A 125 A breaker has to stand above the steel mounting pan of a panelboard. This bracket carries it and is earthed through the pan.

Datum: the breaker's centre in plan (x across, y along), the pan's floor z = 0.

- Breaker: 105 x 172 mm, about 1 kg, on an insulating plate of the same size whose underside is at z = 9. Two M4 screws come down at x = 0, y = ±75, and need threads.
- Pan: flat to x = ±86, with M4 threads at x = ±69, y = ±50.
- Live copper links rise at x = ±22.5 to ±47.5, with their near faces at y = -91.5. Earthed metal must stay at least 12.7 mm from them.
- An insulating sheet covers the pan's floor up to y = -87.
- Load: 100 N along y on the breaker's handle, 80 mm above the breaker's back.
- It should not matter which way round it is fitted.
- Dry, indoors. 2,000 a year.

The breaker needs a flat seat 9 mm up and feet on the pan. A hat section does both with four bends, in 1.2 mm galvanised sheet. It is laser cut, because 2,000 a year of one plain outline needs no die.

The top is 110 mm wide, and the feet spread to 160 mm with 5.5 mm holes over the pan's M4 threads.

Length is set by the links. A bracket as long as the breaker would end at y = -86, only 5.5 mm from live copper. I cut it to 152 mm, which leaves 15.5 mm. The breaker's screws at y = ±75 would then sit on the edge, so a tongue 16 mm wide runs out to ±86 at each end. It points between the links and also stays over 15 mm from them. Holes of 5.4 mm take clinch nuts.

Both ends are alike, so it fits either way round.

The model, in CadQuery:

```python
"""Main bracket. A hat section. Its ends stand back from the live links, but for a tongue at each clinch nut; it fits either way round."""

import cadquery as cq

SHEET = 1.5
SIDES = (-1, 1)
CLEAR = {3: 3.4, 4: 4.5, 5: 5.5, 6: 6.6, 8: 9}  # clearance holes, ISO 273
CLINCH = {3: (4.2, 6.3, 1.5), 4: (5.4, 7.9, 2)}  # clinch nuts: hole, outside, height
CLINCH_HOLE = CLINCH[4][0]

MAIN_Z = 20
PAN_Z = 7.5
PAN_TOP = PAN_Z + SHEET
SADDLE_T, SADDLE_W, SADDLE_FEET, SADDLE_HOLES = 1.2, 110, 160, (138, 100)
SADDLE_L, SADDLE_TONGUE = 152, 16
MAIN_BARRIER_T = 2
MAIN_L = 172
TERMINAL_Y = 75
MAIN_FIXINGS = [(0, j * TERMINAL_Y) for j in SIDES]

top = MAIN_Z - MAIN_BARRIER_T - PAN_TOP  # upper face of the hat
outer = SADDLE_W / 2
inner = outer - SADDLE_T
r_in, r_out = SADDLE_T, 2 * SADDLE_T  # bend radii

# Half of the bent sheet's section, mirrored
bracket = (
    cq.Workplane("XZ")
    .moveTo(0, top)
    .hLineTo(outer - r_out)
    .tangentArcPoint((r_out, -r_out))
    .vLineTo(SADDLE_T + r_in)
    .tangentArcPoint((r_in, -r_in))
    .hLineTo(SADDLE_FEET / 2)
    .vLineTo(0)
    .hLineTo(inner + r_out)
    .tangentArcPoint((-r_out, r_out))
    .vLineTo(top - SADDLE_T - r_in)
    .tangentArcPoint((-r_in, r_in))
    .hLineTo(0)
    .mirrorY()
    .extrude(SADDLE_L / 2, both=True)
)

tongues = cq.Workplane("XY", origin=(0, 0, top - SADDLE_T / 2)).box(SADDLE_TONGUE, MAIN_L, SADDLE_T)

result = (
    bracket.union(tongues)
    .copyWorkplane(cq.Workplane("XY", origin=(0, 0, top)))
    .pushPoints(MAIN_FIXINGS)
    .hole(CLINCH_HOLE)
    .copyWorkplane(cq.Workplane("XY", origin=(0, 0, top)))
    .rarray(*SADDLE_HOLES, 2, 2)
    .hole(CLEAR[5])
)
```
